- Joins two crossing arms of a scissor lift at their middle. Four per robot, 4,000 a year.
- Datum: outer face of the outer arm, measured inward; mm.
- Outer arm: 20 mm bore from 0 to 24. The pin stays still in it.
- Inner arm: from 25.7 to 49.7, with a dry bearing bush, 20 mm bore, between 25.7 and 45.7. It turns 43 degrees per lift.
- A locking plate, 2.66 thick with a 12 mm hole, lies on the outer face. It is welded to the pin and screwed to the arm.
- The lift's drive passes 53 from the datum.
- Load: 2.0 kN across the pin.
- Little room outside, so the weld must end flush with the plate.

The pin is round, short and has to be weldable, so it is turned from S355 bar and zinc plated once the locking plate is on. At 19.96 mm it slides into the arm and runs free in the bush. Its 49.7 mm length ends level with the inner arm.

The load's middle lies 11.7 mm from the outer arm's inner face, which gives 2,000 x 11.7 = 23 N m. A 13 mm bore, 44 mm deep from the inner end, saves about 46 g a pin. The hollow section still has 640 mm³ of modulus, so the stress there is 37 MPa. The outer 5.7 mm stays solid under the weld.

An 11.8 mm stub locates the plate's hole. It is as high as the plate is thick, and its 1.5 mm chamfer forms the weld groove, so the bead can be dressed flush. A 1 mm chamfer at the other end leads the pin into the bush.

The model, in CadQuery:

```python
"""Centre pin. z = 0 is the outer face of the outer arm and +z points outward, so the brief's distances inward are negative z."""

import cadquery as cq

STEEL = 2.66
PIN = 20
PIN_PLAY = 0.04
BUSH_FLANGE = 1.5
END_PLAY = 0.2
BOSS_L = 24
CARRIAGE_Y = 82  # from the robot's middle to the faces of the lift's drive beside the inner arms' ends
INNER_Y = CARRIAGE_Y + END_PLAY + BUSH_FLANGE  # inner face of the inner arms' bosses
OUTER_Y = INNER_Y + BOSS_L + END_PLAY + BUSH_FLANGE
ARMS_Y = OUTER_Y + BOSS_L
FLAG_HOLE = 12
PIN_BORE = (13, 44)

PIN_R = (PIN - PIN_PLAY) / 2
CENTRE_PIN_PROFILE = [(FLAG_HOLE / 2 - 1.6, STEEL), (FLAG_HOLE / 2 - 0.1, STEEL - 1.5), (FLAG_HOLE / 2 - 0.1, 0), (PIN_R, 0), (PIN_R, INNER_Y - ARMS_Y + 1), (PIN_R - 1, INNER_Y - ARMS_Y)]


def pin(profile):
    return (
        cq.Workplane("XZ")
        .polyline([(0, profile[0][1]), *profile, (0, profile[-1][1])])
        .close()
        .revolve(360, (0, 0, 0), (0, 1, 0))
    )


result = pin(CENTRE_PIN_PROFILE).faces("<Z").workplane().hole(*PIN_BORE)
```
